Please design the insulation between the firing board of a 440 V motor starter and the earthed steel tray that carries it. The product needs at least 5.5 mm in air from live metal to the case.

Take the middle of the tray's front face as datum, x across and y up.
- The tray is 197 mm wide. Between x = ±84 its flat face ends at y = 69, where a lip bends backward.
- The board is 192 × 140 mm, centred, with its back 6.5 mm in front of the tray. Live copper and solder ends are only in its upper half, above y = 0.
- Steel posts of 4.2 mm diameter carry the board. Four of them stand in the upper half, at x = ±30 and ±90, y = 60. They are already in the tray when your part goes on.
- The case walls are at x = ±99.5, and the tray's upper screws at y = 90.

Nothing moves, and cabinet air is 40 °C. Volume is 3,000 a year.

With 6.5 mm behind the board, any solder end longer than 1 mm leaves less than 5.5 mm of air to the steel. A solid barrier on the tray solves that without moving the board forward.

I use self-adhesive polyester film, 0.25 mm thick, which leaves 6.25 mm for the solder ends. The adhesive holds it without screws, which would bring more earthed metal up toward the live copper.

The sheet is 197 × 81 mm and covers only the live half. It starts at y = -10, so the path from live copper round its lower edge to bare steel is over 10 mm. At the top it ends at y = 71, 1 mm past the board's edge, and at the sides it passes the board by 2.5 mm.

Four 5 mm holes drop over the 4.2 mm posts with 0.4 mm to spare all round. The outline is a plain rectangle, so one steel-rule die cuts outline and holes together.

CAD program (OpenSCAD, mm):

```openscad
// Insulating sheet.

$fn = 96;

TRAY_X = 98.5;
FIRING_HOLES = [for (x = [-90, -30, 30, 90], h = [-52, 60]) [x, h]];
// insulates the tray from the live half of the board
SHEET_T = 0.25;
SHEET_HS = [-10, 71];
SHEET_HOLE = 5;

module sheet() {
    linear_extrude(SHEET_T)
        difference() {
            translate([-TRAY_X, SHEET_HS[0]])
                square([2 * TRAY_X, SHEET_HS[1] - SHEET_HS[0]]);
            for (p = FIRING_HOLES)
                translate(p)
                    circle(d = SHEET_HOLE);
        }
}

sheet();
```
